Design the spindle of an outrunner motor that turns a drone's propeller at up to 9,000 rpm. All heights are along the axis from the motor's mounting deck, in mm.

- Two ball bearings, 3 x 7 x 3, sit at −2.2 to 0.8 and 8.6 to 11.6; their inner rings are a push fit.
- Under the lower one lie a wave washer, 0.9 high when free and pressing with 10 N at 0.5, and then an E-clip for a 2.3 groove, 0.6 thick.
- The aluminium rotor cap is pressed on from above. Its 3.00 bore runs from 12.2 to 16.8, and its foot must stop at 12.2.
- The propeller's hub drops over the top, with a 3.05 bore from 21.2 up; its top face is at 27.5. The user lifts it off by hand.

Thrust is 6.4 N upward. Drive torque goes from cap to propeller directly and not through this part. Outdoor air, no seal. Four per craft, 80,000 a year.

Outdoor air and bearing seats call for a stainless steel that hardens, so I use 420. It is turned from bright bar, hardened to 50 HRC and ground on the fits.

A collar, 4 mm across and 0.6 mm high, sits between 11.6 and 12.2. The cap is pressed down to it, and the upper bearing lies under it, so one feature sets both heights without shims. Below it the shaft is 3.00 mm for the bearings.

In the cap it is 3.02 mm, for 0.02 mm of interference, up to height 16. Above that it drops to 2.96 mm, which lets the propeller slide on with 0.09 mm of play and centres it.

The clip's groove is 2.3 mm in diameter and 0.65 mm wide, with its upper edge at −2.7 and its lower one at −3.35. The washer pushes the clip down onto the lower edge, so the clip's top lies at −2.75 and the washer is 0.55 mm high. At an even spring rate it then presses with 10 × (0.9 − 0.55) / (0.9 − 0.5) = 8.75 N. That exceeds the 6.4 N of thrust, so the bearings stay loaded. The shaft runs from −4.2 to 27.3 and has 0.3 mm chamfers at both ends.

The part in FreeCAD (millimetres):

```python
"""Motor shaft."""

import FreeCAD as App
import Part
from FreeCAD import Vector

CAP_TOP = 16
BASE_Z = -2.2
TUBE_TOP = 11.6
SHAFT_D = 3
SHAFT_ENDS = (-4.2, 27.3)
WASHER_T = 0.5
SHAFT_COLLAR = (4, 0.6)  # the cap is pressed onto it, and the upper bearing lies under it


def turned(profile):
    """Revolves (radius, height) points about the Z axis."""
    points = [Vector(r, 0, z) for r, z in profile]
    face = Part.Face(Part.makePolygon(points + points[:1]))
    return face.revolve(Vector(0, 0, 0), Vector(0, 0, 1), 360)


CLIP_GROOVE = 2.3
CLIP_T = 0.6
SHAFT_GROOVE_Z = BASE_Z - WASHER_T - 0.65


def clip_groove(z):
    return turned([(CLIP_GROOVE / 2, z), (3, z), (3, z + CLIP_T + 0.05), (CLIP_GROOVE / 2, z + CLIP_T + 0.05)])


CAP_FOOT = TUBE_TOP + SHAFT_COLLAR[1]
SHAFT_GRIP = 0.02
SHAFT_PLAY = 0.04

(foot, top), radius = SHAFT_ENDS, SHAFT_D / 2
tight, free = radius + SHAFT_GRIP / 2, radius - SHAFT_PLAY / 2
shaft = turned([(0, foot), (radius - 0.3, foot), (radius, foot + 0.3), (radius, TUBE_TOP), (SHAFT_COLLAR[0] / 2, TUBE_TOP), (SHAFT_COLLAR[0] / 2, CAP_FOOT),
                (tight, CAP_FOOT), (tight, CAP_TOP), (free, CAP_TOP + 0.1), (free, top - 0.3), (radius - 0.3, top), (0, top)])
shaft = shaft.cut(clip_groove(SHAFT_GROOVE_Z))

result = shaft
Part.show(result)
```
